Design the removable half of a connecting rod's big end for a plunger pump. It lets the rod be fitted around a one-piece crankshaft.

- Crankpin: 28.95 mm in diameter, 16.5 mm between webs, 1.5 mm fillets. Its axis is the datum and lies in the joint.
- The rod's joint face is a step 47.97 mm wide, centred on the datum. Beyond its flanks the rod drops back 2.3 mm.
- The rod has M6 threads, 15 mm deep, 19.5 mm to each side of the datum.
- Everything, screw heads included, stays within 35 mm of the datum.
- The pumping load goes into the rod. This half only draws the plunger back, against an assumed 0.3 kN of seal friction, 950 times a minute.
- Splashed oil is the only lubrication.
- 18,000 pieces a year; each stays with its own rod.

With only 0.3 kN to carry, strength decides little; roundness of the finished bore decides more. The cap is die-cast in A380, which pays at 18,000 a year, and bored while screwed to its rod.

Two lips, 48 mm apart and 2 mm long, straddle the rod's step with 0.03 mm of play. They end 0.3 mm short of the rod's shoulders, so the joint face closes first. The screw holes are 6.6 mm, loose enough to leave the locating to the lips. Lugs 14 mm deep and 11 mm wide carry the screws.

The ring is 16 mm wide, chamfered for the crankpin's fillets, with 5.5 mm of wall at its back. A 3 mm hole through that back lets splashed oil onto the pin, on the side that the pumping load leaves free. The bore's edges are relieved by 0.6 mm at the joint.

The lips let a cap go onto any rod, and either way round. Turned round, a bore 0.01 mm off the middle between the lips makes a step of 0.02 mm, out of 0.05 mm of running clearance. So the end of one lug carries a three-figure number, 3 mm high, and the rod's designer is asked for the same number, as high, on the end of the rod's lug beside it. Both are dot-peened while the two are screwed together for boring. With the equal numbers side by side, the cap is on its own rod and the right way round.

The part in CadQuery (millimetres):

```python
"""Rod cap."""

import cadquery as cq

SIDES = (-1, 1)
CRANKPIN = 29
PIN_FILLET = 1.5
SPLASH_HOLE = 3
BIG_D = 40
BIG_W = 16
ROD_BOLT, ROD_LUG, CAP_LUG, LUG_W, LUG_SPAN = 19.5, 15, 14, 11, 54
REGISTER = 48
LIP = 2
SPLIT_RELIEF = 0.6


def big_end(lug, lip):
    """Solid blank for half of the big end with its two bolt lugs; it runs on past the joint by the length of the lips. The bore, the joint and the screw holes are cut later."""
    back = -lip
    lugs = cq.Workplane("YZ", origin=(back, 0, 0)).slot2D(LUG_SPAN, LUG_W).extrude(lug - back)
    eye = cq.Workplane("XY").circle(BIG_D / 2).extrude(BIG_W / 2, both=True, taper=2)
    half = (
        cq.Workplane("XZ")
        .polyline([(back, 0), (back + 0.2, 10), (BIG_D, 10), (BIG_D, -10), (back + 0.2, -10)])
        .close()
        .extrude(BIG_D, both=True)
    )
    return lugs.union(eye).intersect(half)


def machined_big_end(casting, joint, bolt_hole):
    """joint: half the outline of the joint, from the bore outward. Its edge at the bore is relieved, so that it can't scrape the pin."""
    edge = CRANKPIN / 2 + SPLIT_RELIEF
    outline = [(2, edge - 2), (0, edge), *joint, (-5, joint[-1][1])]
    outline += [(x, -y) for x, y in reversed(outline)]
    split = cq.Workplane("XY").polyline(outline).close().extrude(BIG_W, both=True)

    # clears the crankpin's fillets
    r, z = CRANKPIN / 2, BIG_W / 2
    bore = (
        cq.Workplane("XZ")
        .polyline([
            (0, -z),
            (r + PIN_FILLET, -z),
            (r, PIN_FILLET - z),
            (r, z - PIN_FILLET),
            (r + PIN_FILLET, z),
            (0, z),
        ])
        .close()
        .revolve(360, (0, 0), (0, 1))
    )
    bolts = (
        cq.Workplane("YZ")
        .pushPoints([(s * ROD_BOLT, 0) for s in SIDES])
        .circle(bolt_hole / 2)
        .extrude(ROD_LUG + 1)
    )
    return casting.cut(split).cut(bore).cut(bolts)


def make_rod_cap():
    """The end of one lug is dot-peened with the rod's number, 3 high; it differs from cap to cap and isn't drawn."""
    cap = machined_big_end(big_end(CAP_LUG, LIP), [(0, REGISTER / 2)], 6.6)
    return cap.cut(cq.Workplane("YZ").circle(SPLASH_HOLE / 2).extrude(BIG_D))


result = make_rod_cap()
```
